A drop-off belly hatch needs its backbone and its half of the rear hinge in one piece.

- Datum: centre of a fixed 4 mm hinge pin across the aircraft; x forward, z up.
- The hatch skin's inner face lies at z −6.6. Two 6 mm plywood formers stand at x 87 and x 309, and may be slotted up to z 4.
- The pin sits in a fork with a slot 5.6 mm wide. The slot's roof passes 8.4 mm from the pin's centre and falls 15° toward the nose. It ends 7 mm ahead of the pin. A flat frame stands 16 mm behind the pin.
- The hatch must stay on the pin from shut to 60° open, then come off by itself before it hangs plumb.
- Hatch and packed parachute weigh 1.3 kg, centred 190 mm ahead of the pin and 30 mm above it when shut.
- It is put back by hand after each landing, outdoors.
- Needed: 40 a year.

The hinge has to hold, then let go, with no moving part of its own. The pin sits in a round 4.4 mm eye with a mouth 3 mm wide to the rear. Both jaws end 4 mm behind the pin's centre. Their corners swing no more than 7.7 mm from it, so they clear the fork's roof.

At 60° the hatch's weight pulls on the jaws with 1.3 × 9.81 × sin 60° = 11 N. Its centre has then fallen 0.180 m, and the swing adds at most 2 × 1.3 × 9.81 × 0.180 / 0.192 = 24 N. The pin wedges the jaws apart with at most 35 / tan 15° = 131 N. The upper jaw is 3.8 × 5 mm at its root and sees at most 44 MPa. The air can swing the hatch harder, and the pin bears on the mouth's edges in thin lines, so I use 7075-T6.

The part is flat, so it is laser-cut from 5 mm plate, which runs freely in the 5.6 mm slot. The bar ahead of the eye is 10.5 mm deep and runs through both formers.

A straight slot, open to the rear, would not hold to 60°. Nothing behind the pin stops the hatch from sliding forward: at 30° its weight alone draws it along the slot with 1.3 × 9.81 × sin 30° = 6.4 N, the swing adds to that, only friction resists, and 6 mm of slide frees it. Hence the narrow mouth.

It needs a pin to match. I ask the pin's designer for two flats, 2.5 mm apart, across the whole 5.6 mm of the fork's slot. They fall 75° toward the nose, within 2°, and the pin is locked against turning. The two parts must go in together: on a round pin the hatch would never come off.

The flats' edges lie arcsin (2.5 / 4) = 38.7° from the flats' own direction. At 60° the pin therefore still measures 4 × sin (38.7° + 15°) = 3.2 mm across the 3 mm mouth, and stays in. A mouth cut 0.1 mm too wide, on a pin 2° out, still holds to 60°.

The mouth passes the pin only from about 65° to 85°. Over those 20°, or 0.35 rad, the swing alone carries the hatch 190 × 0.35² / 2 = 11.6 mm along the mouth, friction aside, and its weight helps; 6 mm frees it. It would hang plumb only at 90° + arctan (30 / 190) = 99°.

To put the hatch back, hold it at about 75°, push it up until the eye takes the pin, and swing it shut.

CAD program (CadQuery, mm):

```python
"""Hatch keel. Joins the hatch's halves, and hooks over the hinge pin. It is drawn flat, with the pin's centre at the origin: x is forward,
y is up, and z runs across the aircraft. The pin must have two flats, 2.5 apart, that fall 75 degrees toward the nose: the eye's mouth
passes it only while the hatch is 65 to 85 degrees open, and there the hatch's weight draws it off."""

import cadquery as cq

BOND = 0.1  # glue line between a shell and what lies inside it
HATCH_WALL = 1.35
KEEL_Z = 455
HATCH_PIVOT = (-224, 463)
FORMER_T = 6
HATCH_FORMERS_X = (-137, 85)
KEEL_T = 5
KEEL_TOP = 4
HOOK_EYE = 4.4
HOOK_MOUTH = 3  # passes the pin along its flats only; its edges stay square
HOOK_JAW = (4, 6)  # reach of both jaws behind the pin's centre, and top of the upper one

front, foot = HATCH_FORMERS_X[1] + FORMER_T / 2 - HATCH_PIVOT[0], KEEL_Z + HATCH_WALL + BOND - HATCH_PIVOT[1]
eye = cq.Workplane("XY").circle(HOOK_EYE / 2).extrude(KEEL_T / 2, both=True)
mouth = cq.Workplane("XY").center(-HOOK_JAW[0], 0).rect(2 * HOOK_JAW[0], HOOK_MOUTH).extrude(KEEL_T / 2, both=True)
keel = (
    cq.Workplane("XY")
    .polyline([(-HOOK_JAW[0], foot), (front, foot), (front, KEEL_TOP), (20, KEEL_TOP), (6, HOOK_JAW[1]), (-HOOK_JAW[0], HOOK_JAW[1])])
    .close()
    .extrude(KEEL_T / 2, both=True)
    .cut(eye)
    .cut(mouth)
)

result = keel
```
